- Guides a plastic optical fibre along a driver board. It lets the fibre slide lengthwise; a connector elsewhere takes the pull.
- Fibre: 2.2 mm over its jacket. It is pushed in sideways by hand, from the inboard side, stays in by itself, and comes out again without tools.
- Board: 2 mm thick; its underside can be reached for fastening.
- Capacitor cans stand 5 mm from the clip's centreline on the outboard side.
- The same piece serves on the left and the right edge of the board.
- Closed cabinet, warm, with high voltage nearby: flame class V-0.
- Two per unit, 6,000 a year.

Snapping in and releasing by hand calls for a spring, and 6,000 a year pays for a mould, so spring and base are one piece of V-0 nylon.

An arm runs forward over the base and folds back at its nose into a tongue, all 2 mm thick. The fibre meets a ramp, lifts the tongue 1.9 mm and drops between two square barbs. Were the nose rigid, the strain would be about 3 x 2 x 1.9 / (2 x 14.7²) = 2.6%; the arm bends too, so it is lower. Lifting the nose frees the fibre.

The clip is 8 mm wide, which clears the cans, and symmetrical, so it fits either side. Two 2 x 6 mm screws from below bite 4 mm into 1.6 mm pilot holes. The mould opens sideways, with 1° draft from the middle plane. One slide from below forms the holes, the pockets and, through a window in the base, the groove between the barbs.

The model, in CadQuery:

```python
"""Fibre clip. A base on three feet, and an arm whose nose folds back into a sprung tongue.

The fibre lies along the clip. Pushed in from the side, it lifts the tongue by a ramp and snaps between two square
barbs; lifting the nose frees it. It runs out at the mouth, and passes the back in an S-bend of radius 35."""

import math

import cadquery as cq

CLIP_L, CLIP_W, CLIP_H, CLIP_WALL, CLIP_BASE, CLIP_DRAFT = 46.5, 8, 13, 2, 4.5, 1
CLIP_ARM, CLIP_TONGUE_END, CLIP_NOSE_W, CLIP_NOSE_L, CLIP_BEND_R = 42, 23, 5, 6, 1.8
FIBRE_D = 2.2  # jacket of 1 mm plastic fibre, IEC 60793-2-40 A4a
GROOVE_W, GROOVE_H, BARB_L, BARB_LAND, BARB_GAP = 2.4, 1.7, 3, 0.5, 0.3  # under the tongue's tip
CLIP_ARCHES, CLIP_ARCH_H = [(4, 10), (29, 40)], 2.5
CLIP_SCREWS = (13, 20)
CLIP_PILOT_D = 1.6
CLIP_POCKETS, CLIP_POCKET_W = [(16.5, 2), (43, 3)], 4  # middle and length


def clip_cores():
    """Pockets and pilot holes in the clip's feet, and the fibre's groove, which is formed through a window in the base."""
    cores = (
        cq.Workplane("XY")
        .pushPoints([(0, y) for y in CLIP_SCREWS])
        .circle(CLIP_PILOT_D / 2)
        .extrude(CLIP_BASE + BARB_GAP, taper=CLIP_DRAFT / 2)
    )
    for y, length in CLIP_POCKETS:
        pocket = cq.Sketch().rect(CLIP_POCKET_W, length).vertices().fillet(0.5).reset()
        cores = cores.union(
            cq.Workplane("XY", origin=(0, y, 0)).placeSketch(pocket).extrude(CLIP_ARCH_H, taper=CLIP_DRAFT)
        )
    # the groove is widest at the underside of the base
    height = CLIP_BASE + GROOVE_H
    spread = 2 * height * math.tan(math.radians(CLIP_DRAFT))
    groove = (
        cq.Workplane("XY", origin=(0, CLIP_TONGUE_END + BARB_L / 2, 0))
        .rect(GROOVE_W + spread, BARB_L + 2 * BARB_GAP + spread)
        .extrude(height, taper=CLIP_DRAFT)
    )
    return cores.union(groove)


middle = CLIP_WALL / 2
top, nose, tongue = CLIP_H - middle, CLIP_ARM - middle, CLIP_BASE + FIBRE_D + middle

# side view, anticlockwise from the back of the base
points = [(0, 0)]
slope = CLIP_ARCH_H / math.tan(math.radians(55))
for start, end in CLIP_ARCHES:
    points += [(start, 0), (start + slope, CLIP_ARCH_H), (end - slope, CLIP_ARCH_H), (end, 0)]
points += [
    (CLIP_L, 0),
    (CLIP_L, CLIP_BASE),
    (CLIP_WALL, CLIP_BASE),
    (CLIP_WALL, top - middle),
    (nose - middle, top - middle),
    (nose - middle, tongue + middle),
    (CLIP_TONGUE_END, tongue + middle),
    (CLIP_TONGUE_END, CLIP_BASE + BARB_GAP),
    (CLIP_TONGUE_END + BARB_L, CLIP_BASE + BARB_GAP),
    (CLIP_TONGUE_END + BARB_L, tongue - middle),
    (nose + middle, tongue - middle),
    (nose + middle, top + middle),
    (0, top + middle),
    (0, 0),
]
profile = (
    cq.Sketch()
    .polygon(points)
    .vertices(cq.selectors.BoxSelector((1, CLIP_ARCH_H - 0.1, -1), (CLIP_L + 1, CLIP_BASE + 0.1, 1)))
    .fillet(1)
    .reset()
)
# bends of the arm, inside and outside
bends = [
    (CLIP_WALL, top - middle, CLIP_BEND_R - middle),
    (nose - middle, top - middle, CLIP_BEND_R - middle),
    (nose - middle, tongue + middle, CLIP_BEND_R - middle),
    (nose + middle, tongue - middle, CLIP_BEND_R + middle),
    (nose + middle, top + middle, CLIP_BEND_R + middle),
    (0, top + middle, CLIP_BEND_R + middle),
]
for y, z, radius in bends:
    profile = profile.vertices(cq.selectors.NearestToPointSelector((y, z, 0))).fillet(radius).reset()

# half of the clip, drafted towards its side with sharp corners
inset = CLIP_W / 2 * math.tan(math.radians(CLIP_DRAFT))
outline = profile.faces().val().outerWire()
profile = profile.reset()
side = cq.Sketch().face(outline.offset2D(-inset, "intersection")[0])
clip = (
    cq.Workplane("YZ")
    .placeSketch(profile, side.moved(cq.Location(cq.Vector(0, 0, CLIP_W / 2))))
    .loft()
)

ramp = (
    cq.Workplane("XZ", origin=(0, CLIP_TONGUE_END, CLIP_BASE))
    .polyline([(GROOVE_W / 2 + BARB_LAND, BARB_GAP), (CLIP_W / 2, BARB_GAP), (CLIP_W / 2, FIBRE_D)])
    .close()
    .extrude(-BARB_L)
)
nose_side = (
    cq.Workplane("XY", origin=(CLIP_W / 2, CLIP_ARM - CLIP_NOSE_L, CLIP_BASE + GROOVE_H))
    .polyline([(0, 0), (0, 2 * CLIP_NOSE_L), (CLIP_NOSE_W - CLIP_W, 2 * CLIP_NOSE_L)])
    .close()
    .extrude(CLIP_H)
)

result = clip.cut(ramp).cut(nose_side).mirror("YZ", union=True).cut(clip_cores())
```
